- Carries the front left quarter of a touch-sensitive strip round a robot's waist, and closes the joint between two body shells.
- Datum: the robot's centre line at the top face of its deck.
- The shells' outside runs in a full curve from 246 mm ahead to 221 mm at the side. Both are 3 mm thick. The lower one's rim ends 11 mm below the datum, the upper one's begins 11 mm above it.
- The strip is 20 mm high, self-adhesive, and centred on the datum's height.
- The deck's edge lies 229 mm ahead and 202 mm to the side, with a corner of 138 mm radius between. It has M3 threads at 192 mm left, 70 mm ahead and at 79 mm left, 216 mm ahead.
- The upper shell is drawn off forward for repairs and the lower one downward; both must find their place again.
- Worst load: the robot drives against a wall with 170 N on the strip.
- 300 a year.

The curve, the strip's seat and the guides for both shells can be one section swept along a quarter of the waist, which suits moulding in ABS.

An upright wall, 34 mm high and 2.5 mm thick, stands just inside the shells. Its middle is the strip's seat. Its upper and lower edges reach 6 mm behind each shell as lips, with 0.6 mm or more of play, and thin toward their tips, so a shell slides over them and centres itself.

A flange runs inward from the wall at the strip's height, so a push goes straight into the deck without twisting the wall. Two pads on it, 3 mm thick, stand 0.35 mm proud above and below. They and their ribs alone touch the deck, so that a slight warp does not rock the piece. The flange thickens toward the wall for its draft: with pads only 0.15 mm proud, its underside would lie up to 0.07 mm below them round the deck's corner. With 0.35 mm it stays 0.13 mm or more above the deck. The mould opens level, midway between ahead and left, and plain round pads would stand 0.3 mm in the way of the steel between them and the wall. So each pad runs on to the wall as a level rib, 6 mm wide, along that draw. Each pad has a 3.4 mm hole for an M3 screw. At worst the whole 170 N meet this quarter's front end, at the robot's middle. That is 135 mm beside the midpoint of the screws, which are 185 mm apart, so the front one holds about 190 N and the side one 100 N. On 3 x 3 mm of ABS, 190 N press with 21 MPa, and ABS bears about 40. The holes are drilled after moulding.

CAD program (build123d, mm):

```python
"""Band front left. z = 0 is the ground, 238 below the brief's datum; the robot faces -y, and its left is +x."""

from functools import cache
from math import cos, radians, sin, tan
from build123d import *

BACK = (0, 1, 0)
UNDER = (Align.CENTER, Align.CENTER, Align.MAX)


def level(z):
    return Plane.XY.offset(z)


def front_at(y):
    return Plane.XZ.offset(-y)


CLEAR = {2.5: 2.9, 3: 3.4, 4: 4.5, 5: 5.5, 6: 6.6, 8: 9}
BUMPER_WAY = (10, 7)
SHELL = 3
WALL = 2.5
ROOT_R = 1.2
LOOSE = 0.6
FLOOR_Z, BAND_Z, BAND_HEIGHT, NECK_Z = 21, 238, 20, 735
BASE_ROWS = [(FLOOR_Z, 160, 148, 131, 2.85), (FLOOR_Z + 0.5, 188, 176, 152, 2.9), (25, 206, 207, 160, 3.1), (72, 210, 238, 162, 3.4), (150, 216, 242, 166, 3.25), (245, 222, 247, 171, 3.1)]
TORSO_ROWS = [(225, 221, 248, 169, 3.15), (290, 222, 239, 172, 2.95), (360, 220, 226, 173, 2.7), (440, 215, 213, 172, 2.55), (520, 211, 195, 169, 2.45), (600, 207, 174, 162, 2.4),
              (662, 205, 151, 148, 2.35), (708, 200, 130, 125, 2.3), (717, 172, 99, 90, 2.15), (NECK_Z, 118, 68, 58, 2), (NECK_Z, 44, 44, 44, 2)]
BACK_FULLNESS = 2.2
DRAFT = tan(radians(2))
BAND_FACE = SHELL + LOOSE
BUMPER_LEAD_Z = 240.7
REAR_BULGE = 15  # the strip stands out further at the robot's back only; this piece has no bulge
DECK_TOP = BAND_Z
DECK_BACK = 152
BAND_TURNS, BAND_SCREW_INSET, BAND_FLANGE = (20, 70), 25, 32


def holes(d, points, depth, on=Plane.XY):
    """Round holes from the plane down, in the part that is being built."""
    with Locations(*[on * Pos(*p) for p in points]):
        Cylinder(d / 2, depth, align=UNDER, mode=Mode.SUBTRACT)


def rounded(size, radius, points, on=Plane.XY, grow=0):
    with BuildSketch(on) as sketch:
        with Locations(*points):
            RectangleRounded(size[0] + 2 * grow, size[1] + 2 * grow, radius + grow)
    return sketch.sketch


def flow(rows, t):
    """The row at t (0 to 1) on the smooth curve that the rows steer."""
    rows = [[2 * a - b for a, b in zip(rows[0], rows[1])], *rows, [2 * a - b for a, b in zip(rows[-1], rows[-2])]]
    k = max(0, min(int(t * (len(rows) - 3)), len(rows) - 4))
    u = t * (len(rows) - 3) - k
    weights = (1 - u) ** 3, 3 * u ** 3 - 6 * u * u + 4, -3 * u ** 3 + 3 * u * u + 3 * u + 1, u ** 3
    return [sum(w * v for w, v in zip(weights, column)) / 6 for column in zip(*rows[k:k + 4])]


def girth(row, turn, side, inset=0):
    """The point of a row's section at that turn about z. side: -1 the front, 1 the back; both lean in from the seam by their draft."""
    z, half, front, back, n = row
    deep, n = (back, min(n, BACK_FULLNESS)) if side > 0 else (front, n)
    r = half
    for _ in range(4):
        r = (abs(cos(turn) / (half - inset - DRAFT * side * r * sin(turn))) ** n + abs(sin(turn) / (deep - inset)) ** n) ** (-1 / n)
    return Vector(r * cos(turn), r * sin(turn), z)


def row_at(rows, z):
    low, high = 0, 1
    for _ in range(30):
        t = (low + high) / 2
        low, high = (t, high) if flow(rows, t)[0] < z else (low, t)
    return flow(rows, t)


def band_screws(side):
    return [tuple(girth(row_at(TORSO_ROWS, BAND_Z), radians(side * turn), side, BAND_SCREW_INSET))[:2] for turn in BAND_TURNS]


def bulge(turn):
    """How much further the bumper stands out at that turn about z."""
    return REAR_BULGE * max(sin(turn), 0) ** 2


def band_front(turn):
    """The carrier's outside at that turn, from the foot of its lower lip upward: height, inset from the shells' outside."""
    low, high, face = BAND_Z - BAND_HEIGHT / 2, BAND_Z + BAND_HEIGHT / 2, BAND_FACE - bulge(turn)
    return [(low - 7, BAND_FACE + 1), (low, BAND_FACE + 0.5), (low + 1, face), (high - 1, face), (high, BAND_FACE), (high + 7, BAND_FACE + 0.3)]


def band_section(outline, turn, side, roots=()):
    """roots: which of the outline's corners are rounded."""
    corners = [girth(row_at(TORSO_ROWS if z > BAND_Z - BAND_HEIGHT / 2 else BASE_ROWS, z), turn, side, inset) for z, inset in outline]
    face = Face(Wire.make_polygon(corners))
    return face.fillet_2d(ROOT_R, [face.vertices().sort_by_distance(corners[k])[0] for k in roots]) if roots else face


@cache
def band_moulding(side):
    """A quarter of the bumper's carrier: a hat with lips behind both shells, and a flange on the deck"""
    low, high, lip = BAND_Z - BAND_HEIGHT / 2, BAND_Z + BAND_HEIGHT / 2, BAND_FACE + WALL
    # At the screws the flange's faces lie 0.35 inside the pads', so that its draft keeps clear of the deck
    flange = lambda way, inset: (DECK_TOP + 1.5 + way * (1.15 + (BAND_SCREW_INSET - inset) * tan(radians(0.8))), inset)

    def outline(turn):
        root = lip - bulge(turn)
        return [*band_front(turn), (high + 7, lip), (high - 2.2, lip), (high - 3, root), flange(1, root), flange(1, BAND_FLANGE), flange(-1, BAND_FLANGE), flange(-1, root),
                (low + 3, root), (low + 2.2, lip + 0.5), (low - 7, lip + 0.5)]
    with BuildPart() as part:
        loft([band_section(outline(turn), turn, side, (9, 12)) for turn in [radians(0.05 + k * 89.9 / 12) * side for k in range(13)]])
        # Each pad runs on into the middle of the wall as a rib along the mould's draw, which is level and at 45 degrees
        middle = [tuple(girth(row_at(TORSO_ROWS, BAND_Z), turn, side, lip - WALL / 2 - bulge(turn)))[:2] for turn in [radians(3 * k - 45 + 45 * side) for k in range(31)]]
        for x, y in band_screws(side):
            with BuildSketch(level(DECK_TOP)):
                with Locations(Pos(x, y) * Rot(0, 0, 45 * side) * Pos(30, 0)):
                    SlotCenterToCenter(60, 6)
                add(Face(Wire.make_polygon([*middle, (0, 0)])), mode=Mode.INTERSECT)
            extrude(amount=3, dir=(0, 0, 1))
        if side > 0:
            extrude(rounded(BUMPER_WAY, 1, [(0, BUMPER_LEAD_Z)], front_at(DECK_BACK - BAND_FLANGE)), 80, BACK, mode=Mode.SUBTRACT)
    return part.part


@cache
def band_quarter(side):
    with BuildPart() as part:
        add(band_moulding(side))
        holes(CLEAR[3], band_screws(side), 10, level(DECK_TOP + 5))
    return part.part


result = band_quarter(-1)
```
